Please design the head of a hand gear puller: the body that joins the forcing screw, two jaws and a tubular sleeve. Datum: the screw axis and the plane of the two jaw pivots, which stand 21.5 mm either side of the axis.

- Screw: 5/8-18 UNF, pushes the head rearward with 53 kN.
- Jaws: 13 mm thick, on 10.9 mm pins, 26.5 kN forward on each, with up to 15 kN outward as well on wide work. Each pin is held by a band of straight knurl, 11.1 mm across, pressed into one cheek 8 to 14 mm from the middle of the slot. Their eyes reach 10.5 mm inboard of the pivot, and they swing 34 degrees outward.
- Sleeve: 1-12 UNF outside, 17.4 mm bore. Its front end seats 9.5 mm behind the pivots and is tightened to 60 N m.
- A sliding ring with a window 58 mm high must stop against the head 12 mm in front of the pivots. A handle spigot, 25.4 mm inside and 35 mm outside, must stop 22 mm behind them.

Clear space round the axis is 70 mm in diameter. Oily, damp use. 4,000 a year.

Everything meets here, so the two threads must share an axis and the metal between them must be strong. I use 42CrMo4 bar, turned with both threads in one chucking, then slotted, cross drilled, hardened to 34 HRC and zinc plated.

The body is 64 mm across and 23 mm thick, wide enough to catch the ring's window. A 6 mm nose in front lengthens the screw thread to 27.5 mm. A 32.5 mm boss behind gives the sleeve 12.5 mm of thread and forms the handle's stop.

The jaw slots are 14 mm wide, 0.5 mm clear on each side. Their floors lie 10 mm from the axis, leaving 2 mm outside the screw thread, and step out to 14 mm at the rear so as not to break into the sleeve's socket.

The 11 mm pin holes run through both cheeks in one pass. In front of each hole, where the pin pulls hardest, 6.5 mm of metal remains. On the outer side the wall is about 4 mm at the slot and thins towards the rim, until the hole breaks out through the side 17 mm from the middle of the slot, so the outward load needs a test.

The model, in FreeCAD:

```python
"""Head. Z runs rearward along the screw axis from the body's front face, 12 mm in front of the pivots; PIVOT_Y is the pivots' z."""

import FreeCAD as App
import Part
from FreeCAD import Vector

INCH = 25.4
SCREW_D = 5 / 8 * INCH
HEAD_D, HEAD_L, HEAD_CHAMFER = 64, 23, 1.5
NOSE_D, NOSE_TIP_D, NOSE_L = 25, 22, 6
BOSS_D, BOSS_END, SOCKET_FLOOR = 32.5, 34, 21.5  # takes the sleeve
SLOT_W, SLOT_R = 14, 3.2
SLOT_STEPS = [(10, 20.5), (14, 24.5)]  # x of the floor and z that it runs to: it steps out round the socket
PIVOT_X, PIVOT_Y = 21.5, 12
PIN_HOLE = 11
SLEEVE_D = INCH

r, c = HEAD_D / 2, HEAD_CHAMFER
profile = [
    (SCREW_D / 2, -NOSE_L), (NOSE_TIP_D / 2, -NOSE_L), (NOSE_D / 2, 0), (r - c, 0), (r, c), (r, HEAD_L - c), (r - c, HEAD_L), (BOSS_D / 2, HEAD_L),
    (BOSS_D / 2, BOSS_END), (SLEEVE_D / 2, BOSS_END), (SLEEVE_D / 2, SOCKET_FLOOR), (SCREW_D / 2, SOCKET_FLOOR),
]
points = [Vector(x, 0, z) for x, z in profile]
head = Part.Face(Part.makePolygon(points + points[:1])).revolve(Vector(0, 0, 0), Vector(0, 0, 1), 360)

for floor, depth in SLOT_STEPS:
    slot = Part.makeBox(HEAD_D, SLOT_W, NOSE_L + depth, Vector(floor, -SLOT_W / 2, -NOSE_L))
    upright = [e for e in slot.Edges if abs(e.tangentAt(e.FirstParameter).z) > 0.9]
    slot = slot.makeFillet(SLOT_R, upright)
    head = head.cut(slot).cut(slot.rotated(Vector(0, 0, 0), Vector(0, 0, 1), 180))

for x in (PIVOT_X, -PIVOT_X):
    pin = Part.makeCylinder(PIN_HOLE / 2, HEAD_D, Vector(x, -HEAD_D / 2, PIVOT_Y), Vector(0, 1, 0))
    head = head.cut(pin)

result = head.removeSplitter()
Part.show(result)
```
